We need the trough of a soft-serve machine's mix hopper, which stores about 19 L of dairy mix. Its two ends are separate pressed shells with 10 mm deep edges that meet the trough edge to edge, 220 mm apart; inside, the section is 310 mm wide and its rim is 275 mm above the lowest point. Mix leaves through an upright feed tube, 16 mm outside, on the centre line and 12 mm from the trough's rear edge, flush with the floor. A 6.35 mm cooling tube is soldered round the outside of walls and floor. The casing gives 373 mm of width, and foam fills the rest. The hopper must drain and be wiped clean every day. 200 a year.

Mix must run to the outlet and find no corner to stay in. The trough is one sheet of 1.5 mm stainless 304, laser-cut and bent, so its only long seams are those to the ends, which are butt-welded and ground flush.

The floor falls 3° from both sides to the centre line, 8 mm over each half. The bends have an inside radius of 15 mm, which a cloth or brush can follow. Outside, the cooling tube can take the same line round the section without a sharp kink. With the tube on, about 24 mm is left on each side for foam.

The outlet lies in the floor's middle bend. A hole cut in the flat would be pulled out of shape there, so the 16 mm hole is drilled after bending. Along the centre line the floor is level, so the last film ahead of the outlet has to be wiped towards it.

CAD program (CadQuery, mm):

```python
"""Hopper trough. The origin lies on the centre line, 140 below the floor's lowest point and 265 ahead of the trough's rear edge; y runs to the rear, z up."""

import math
import cadquery as cq

SKIN = 1.5
CASING_TOP = 405
FEED_Y = 253
FEED_D = 16
HOPPER_W = 310
HOPPER_Y = (35, 275)
HOPPER_LOW = 140
HOPPER_R = 15
HOPPER_RIM = CASING_TOP + 10
HOPPER_FALL = 3
END_FLANGE = 10


def hopper_outline(out):
    """The hopper's section at a distance outside the mix, as (x, z); its floor falls from both sides to the drain."""
    fall = math.radians(HOPPER_FALL)
    half = HOPPER_W / 2 + out
    low = HOPPER_LOW - out / math.cos(fall)
    edge = low + half * math.tan(fall)
    points = [(-half, HOPPER_RIM), (-half, edge), (0, low), (half, edge), (half, HOPPER_RIM)]
    return cq.Sketch().polygon([*points, points[0]]).vertices("not >Y").fillet(HOPPER_R + out).reset()


def make_hopper():
    """Its ends are butt-welded on, and the seams ground flush; the drain is drilled after bending."""
    rear = cq.Workplane("XZ", origin=(0, HOPPER_Y[1] - END_FLANGE, 0))
    length = HOPPER_Y[1] - HOPPER_Y[0] - 2 * END_FLANGE
    mix = rear.placeSketch(hopper_outline(0)).extrude(length)
    drain = cq.Workplane("XY", origin=(0, FEED_Y, HOPPER_LOW + SKIN)).circle(FEED_D / 2).extrude(-3 * SKIN)
    return rear.placeSketch(hopper_outline(SKIN)).extrude(length).cut(mix).cut(drain)


result = make_hopper()
```
